A drone's battery is strapped on a flat top plate, over screw heads that could wear through its soft wrap. Six pads are to carry it.

- The screw heads stand 1.65 mm above the plate and must never touch the pack.
- On each side, the solid strip of plate between its windows and its strap notches is 8.3 mm wide.
- Along that strip, one pad must fit between two obstacles with at least 22 mm free.
- The pack weighs 1.06 kg and presses down with up to 65 N at full thrust.
- The pack must not slide under its straps.
- Pads stay on the plate when the pack is changed.
- Use is outdoors, 0 to 40 °C.
- 12,000 pads a year.

Rubber grips the wrap and spreads the load, and a flat pad can be die-cut from self-adhesive strip, one a stroke. The adhesive back keeps it on the plate.

I make it 3 mm thick, which leaves 1.35 mm over the screw heads before the rubber gives. The strip of plate allows 8.3 mm, so the pad is 7 mm wide and can be stuck on by hand without hanging over an edge. It is 20 mm long.

Six pads share 65 N, so each bears 11 N on about 137 mm². That is 0.08 MPa, which squeezes solid rubber very little. The corners are rounded to 2 mm, since sharp ones would peel first.

CAD program (CadQuery, mm):

```python
"""Battery pad."""

import cadquery as cq

PAD_L = 20
PAD_W = 7
PAD_T = 3
PAD_R = 2

pad = (
    cq.Workplane("XY")
    .rect(PAD_L, PAD_W)
    .extrude(PAD_T)
    .edges("|Z")
    .fillet(PAD_R)
)

result = pad
```
